- The part ties the upper ends of two suspension posts together and is the upper stop for a sprung drive wheel.
- Datum: the posts' flat top ends, z = 0, midway between them.
- Posts: 16 mm across, at y = ±33, each tapped M8 from above.
- Round each post a bushing, 28 mm outside, comes up against the part at z = 0.
- Round each bushing a spring, 29 mm inside and 35 outside, also pushes up at z = 0.
- Load at each post: up to 262 N upward, 91 N of it from the spring, with knocks from door sills.
- The wheel's inner face is 23 mm from the post line.
- Damp air, splashes.
- Quantity: 4,000 a year.

Everything that touches this part lies in one plane, so a flat plate does the job. I laser-cut it from 4 mm S235, tumble off the burrs and zinc-plate it against splashes.

The outline is a slot shape 35 mm wide and 101 long, with round ends centred on the posts. It covers both springs fully and stays 5.5 mm clear of the wheel. Two 8.4 mm holes take M8 screws into the posts.

The screw heads are 14 mm across and the forces act further out, so the plate bends round each head. With 171 N from the bushing about 4 mm outside the head's edge and 91 N from the spring at 9 mm, that is 1,500 N·mm over a 44 mm circle: 34 × 6 / 4² = 13 MPa. This leaves ample room for knocks.

CAD program (CadQuery, mm):

```python
"""Spring bridge."""

import cadquery as cq

CLEARANCE = {2.9: 3.4, 3: 3.4, 3.9: 4.5, 4: 4.5, 5: 5.5, 6: 6.6, 8: 8.4}
BRIDGE_T = 4
POST_Y = 33
WHEEL_SPRING = dict(wire=3, outer=35, active_coils=5, free_length=73)

result = (
    cq.Workplane("XY")
    .slot2D(2 * POST_Y + WHEEL_SPRING["outer"], WHEEL_SPRING["outer"], 90)
    .extrude(BRIDGE_T)
    .faces(">Z")
    .workplane(origin=(0, 0, BRIDGE_T))
    .pushPoints([(0, POST_Y), (0, -POST_Y)])
    .hole(CLEARANCE[8])
)
```
